Two cooling streams of a vacuum pump meet at this fitting and leave through the user's hose. It stands on the pump's riser, a mild steel tube of 90 mm outside with vacuum inside.

Distances are from the riser's outer wall, along the fitting's horizontal axis.
- A 15 mm copper tube arrives from below and a 12 mm one from above, both centred 27 out. Each ends 6 short of the fitting's axis. The maker brazes by torch.
- The hose has a G1/4 male end and seals with a washer on a flat face.
- A cooling coil on the riser stands 12 proud. Its turns leave 17 free above the fitting's axis and 21 below.
- No water joint may open into the vacuum, and water must not touch the riser.
- Flow is 6 l/min in all, at up to 4 bar and below 50 °C.
- Yearly need: 150.

This is a tee, a hose port and a bracket in one piece. I turn it from 304 bar, which bears water without a coating and can be both welded and brazed. The side holes are then drilled in a jig.

The stem is blind. The 11.8 bore stops with about 18 mm of solid steel before the riser, so the weld there holds no water and the riser needs no hole.

The foot is hollow, as the riser is round. A flat foot would touch along its upright middle line only and stand 1.9 mm off at both sides, just where the coil leaves room for the welding torch. Filling so wide a gap risks burning through the riser's 2 mm wall. So the stem is turned 2 mm longer at the back, and its foot is milled to a radius of 45, in line with the side holes. It lies against the riser all round.

The stem is 26 across and passes between the coil's turns with 4 mm to spare above. The 38 head would strike the upper turn, so it starts 45 out, beyond the coil. That also leaves 10 mm between the larger tube and the head for the torch.

One 12.2 hole crosses the stem, and its lower side is opened to 15.2. The step left there stops the larger tube before it can block the bore. Both tubes have 0.2 of play and up to 7 mm of braze length. As the stem is round, that falls to 4.5 at the sides of the larger tube and 5.5 at those of the smaller. It is still ample, as 4 bar pushes the larger tube out with only 71 N.

The head gives the hose's washer a broad flat face round the G1/4 thread, which is 14 deep.

The part in OpenSCAD (millimetres):

```openscad
// Outlet socket. A tee with a G1/4 mouth; its stem is blind.
// Z is the fitting's horizontal axis, out from the riser's wall at 0; X points down on the pump.

$fn = 96;

MAIN_D = 15;
BRANCH_D = 12;
BRAZE_PLAY = 0.2;
SOCKET_D = 38;
SOCKET_L = 92;
STEM_D = 26;
STEM_L = 45;
RISER_D = 90;
FOOT_L = 2;  // stock behind 0, for the foot's hollow
TEE_AT = 27;
TEE_GAP = 6;
PORT_D = 13.16;
PORT_L = 14;
SOCKET_BORE = 11.8;
SOCKET_DEPTH = 72;
CHAMFER = 1;
eps = 0.01;

// Goes down from the origin; point is the drill's tip angle.
module drilled_hole(d, depth, point) {
    rotate_extrude()
        polygon([
            [0, eps],
            [0, -depth - d / 2 / tan(point / 2)],
            [d / 2, -depth],
            [d / 2, eps]
        ]);
}

module body() {
    rotate_extrude()
        polygon([
            [0, -FOOT_L],
            [STEM_D / 2, -FOOT_L],
            [STEM_D / 2, STEM_L],
            [SOCKET_D / 2 - CHAMFER, STEM_L],
            [SOCKET_D / 2, STEM_L + CHAMFER],
            [SOCKET_D / 2, SOCKET_L - CHAMFER],
            [SOCKET_D / 2 - CHAMFER, SOCKET_L],
            [0, SOCKET_L]
        ]);
}

difference() {
    body();

    // The foot's hollow, which fits the riser; in line with the side holes.
    translate([0, 0, -RISER_D / 2])
        rotate([0, 90, 0])
            cylinder(d = RISER_D, h = STEM_D + 2, center = true);

    translate([0, 0, SOCKET_L]) {
        translate([0, 0, -PORT_L])
            cylinder(d = PORT_D, h = PORT_L + eps);
        drilled_hole(SOCKET_BORE, SOCKET_DEPTH, 140);
    }

    translate([STEM_D / 2, 0, TEE_AT])
        rotate([0, 90, 0]) {
            translate([0, 0, -STEM_D - 1])
                cylinder(d = BRANCH_D + BRAZE_PLAY, h = STEM_D + 2);
            drilled_hole(MAIN_D + BRAZE_PLAY, STEM_D / 2 - TEE_GAP, 118);
        }
}
```
